Each supply or signal cable enters a motor's terminal box through a gland, and this part gives the gland its thread.

Datum: the port's centre on the box's outer face.

- Box wall: aluminium, about 5 mm thick, with a 34.5 mm hole and four M3 threads at ±17 mm across and up.
- Gland: Pg 21, thread 28.3 mm with 16 turns an inch, for cables of 13 to 18 mm. Its sealing ring needs a flat seat 35 mm across.
- Room on the face: 24.5 mm up to the lid's joint, and 24.8 mm sideways to a neighbouring gland's nut.
- Load: tightening of the gland and tugs on the cable.
- Coolant mist outside. The joint to the box is bedded in liquid sealant.
- 4,000 a year, two to a box.

The box's wall alone would give the gland only three turns of thread. This plate therefore carries a spigot 12 mm long into the box, and the thread runs for 14 mm, almost nine turns. The spigot is 34 mm across at the plate and 33 mm at its tip: it enters the 34.5 mm hole freely, draws from the die, and keeps at least 2.3 mm of metal round the thread.

A380 die casting forms plate, spigot, tapered bore and countersinks in one shot. The bore is then turned and tapped, and the gland's 35 mm seat faced 0.5 mm deep in the same holding, so that it is square to the thread.

The plate is 47 mm square, inside the room on every side, and 2.5 mm thick. Countersunk M3 screws lie flush with it, clear of the gland's nut, and their edges stay 3 mm from the seat.

CAD program (CadQuery, mm):

```python
"""Port plate. Drawn from the face that lies on the box."""

import cadquery as cq

CLEAR = {3: 3.4, 4: 4.5, 5: 5.5, 6: 6.6}
LEAD_IN = 0.5
PORT_D = 28.3
PORT_SEAT_D, PORT_SEAT = 35, 0.5  # a gland's sealing ring lies here
PLATE, PLATE_T, PLATE_SCREWS = 47, 2.5, 34
PLATE_SINK_D = 6.9
PORT_SPIGOT_D = 34
PORT_SPIGOT_L = 12


def turned(points):
    """A round piece from the (diameter, z) points of its half section."""
    return cq.Workplane("XZ").polyline([(d / 2, z) for d, z in points]).close().revolve(360, (0, 0), (0, 1))


PLATE_HOLES = [(sx * PLATE_SCREWS / 2, sy * PLATE_SCREWS / 2) for sx in (1, -1) for sy in (1, -1)]


def port_bore():
    seat = PLATE_T - PORT_SEAT
    return turned([(0, PLATE_T), (PORT_SEAT_D, PLATE_T), (PORT_SEAT_D, seat), (PORT_D + 2 * LEAD_IN, seat), (PORT_D, seat - LEAD_IN), (PORT_D, -PORT_SPIGOT_L), (0, -PORT_SPIGOT_L)])


outline = cq.Sketch().rect(PLATE, PLATE).vertices().fillet(1)
spigot = turned([(0, 0), (PORT_SPIGOT_D, 0), (PORT_SPIGOT_D - 1, -PORT_SPIGOT_L), (0, -PORT_SPIGOT_L)])

plate = (
    cq.Workplane("XY")
    .placeSketch(outline)
    .extrude(PLATE_T, taper=3)
    .union(spigot)
    .cut(port_bore())
    .faces(">Z")
    .workplane(origin=(0, 0, PLATE_T))
    .pushPoints(PLATE_HOLES)
    .cskHole(CLEAR[3], PLATE_SINK_D, 90)
)

result = plate
```
